Design the shaft on which a hose reel turns. Positions run forward from the rear bearing's back face. Two sealed 6005 bearings (25 mm bore) sit at 0 to 12 and 46 to 58 mm in a fixed housing. A slip ring with a 30 mm bore surrounds the shaft from 59 to 109 mm; the shaft enters it from the front. The reel's disc, 4.8 mm thick, bears at 121 mm. It has a 20.2 mm centre hole and four holes at ±16 mm, through which M6 screws reach 6.7 mm behind it. On its front sits an air manifold with a 20 mm socket, 7 mm deep. Air at 10 bar comes from a rotary union, whose G3/8 stem, 10 mm long, has its shoulder at -6 mm, and must reach the manifold without leaks. The reel weighs 27 kg, centred at 216 mm; allow threefold for kerbs. Wet sites. 120 a year.

The shaft goes in from the front, so its diameters fall toward the rear: a 60 mm flange, a 29.95 mm neck for the slip ring, and a 25 mm journal. The neck's shoulder stops the front bearing, and a groove behind the rear one takes a circlip.

The weight bends the shaft most at the front bearing: 265 N x 164 mm = 43 N m. With a 10.5 mm air bore the journal sees 29 MPa, and 88 MPa over a kerb. 304 carries that and does not rust in moist air.

It is turned, with both bearing seats in one cut so that they are coaxial. The bore runs right through, with a G3/8 thread at the rear. Its hole is drilled 15.25 mm before tapping, since a 15.5 mm drill would be 0.1 mm over the widest that ISO 228 allows there, 15.395 mm. In front, a 19.95 mm spigot passes the disc and enters the socket, where a groove holds an O-ring. The flange is 10 mm thick and tapped M6, so all 6.7 mm of each screw's end hold.

The model, in OpenSCAD:

```openscad
// Hub shaft; z runs forward, and the rear bearing's back face lies at z = -42.

$fn = 96;
eps = 0.01;

SIDES = [-1, 1];
SEAL_GROOVE = 2;
SEAL_DEPTH = 1.2;

// major diameter, pitch, tap drill; G threads to ISO 228
G3_8 = [16.662, 1.337, 15.25];
M6 = [6, 1, 5];

SHAFT_D = 25;  // bore of the 6005 bearing
JOURNAL_D = SHAFT_D + 0.008;
HOUSING_BACK = -42;
HOUSING_FRONT = 16;

// DIN 471, 25
SHAFT_CLIP = 1.2;
SHAFT_CLIP_SLOT = 1.3;
SHAFT_CLIP_GROOVE = 23.9;

DISC_Z = 79;
SHAFT_END = -48;
SHAFT_NECK = 30;
SHAFT_FLANGE = 60;
SHAFT_FLANGE_T = 10;
SPIGOT_D = 20;
SPIGOT_L = 11.5;
AIR_BORE = 10.5;
SHAFT_CLIP_Z = HOUSING_BACK - 0.1 - SHAFT_CLIP;
SHAFT_SEAL_Z = DISC_Z + 7.5;
DISC_SCREWS = [for (a = SIDES, b = SIDES) [16 * a, 16 * b]];

PORT_THREAD = 12;
PORT_DEPTH = 16;  // full diameter of the tap drill

// Four corners of a turned groove, as [radius, z].
function groove(d, root, start, width) = [
    [d / 2, start], [root / 2, start],
    [root / 2, start + width], [d / 2, start + width]
];

// The face that is revolved about z, between the outside and the air bore.
module half_section() {
    journal = JOURNAL_D / 2;
    neck = (SHAFT_NECK - 0.05) / 2;
    flange = SHAFT_FLANGE / 2;
    flange_back = DISC_Z - SHAFT_FLANGE_T;
    spigot = (SPIGOT_D - 0.05) / 2;
    front = DISC_Z + SPIGOT_L;

    polygon(concat(
        [[AIR_BORE / 2, SHAFT_END],
         [journal - 1, SHAFT_END], [journal, SHAFT_END + 1]],
        groove(JOURNAL_D, SHAFT_CLIP_GROOVE,
               SHAFT_CLIP_Z + SHAFT_CLIP - SHAFT_CLIP_SLOT, SHAFT_CLIP_SLOT),
        [[journal, HOUSING_FRONT],
         [neck - 0.5, HOUSING_FRONT], [neck, HOUSING_FRONT + 0.5],
         [neck, flange_back],
         [flange - 0.5, flange_back], [flange, flange_back + 0.5],
         [flange, DISC_Z - 0.5], [flange - 0.5, DISC_Z],
         [spigot, DISC_Z]],
        groove(SPIGOT_D - 0.05, SPIGOT_D - 2 * SEAL_DEPTH, SHAFT_SEAL_Z, SEAL_GROOVE),
        [[spigot, front - 0.7], [spigot - 0.7, front],
         [AIR_BORE / 2, front]]
    ));
}

// A tapped hole with its drill point; threads are plain, at the major diameter.
module tapped(size, thread, depth) {
    major = size[0];
    core = size[2];
    rotate_extrude()
        polygon([
            [0, -eps], [major / 2, -eps], [major / 2, thread],
            [core / 2, thread], [core / 2, depth], [0, depth + 0.3 * core]
        ]);
}

difference() {
    rotate_extrude() half_section();

    // air port
    translate([0, 0, SHAFT_END])
        tapped(G3_8, PORT_THREAD, PORT_DEPTH);

    // disc screws, through the flange
    for (p = DISC_SCREWS)
        translate([p[0], p[1], DISC_Z - SHAFT_FLANGE_T - eps])
            cylinder(d = M6[0], h = SHAFT_FLANGE_T + 2 * eps);
}
```
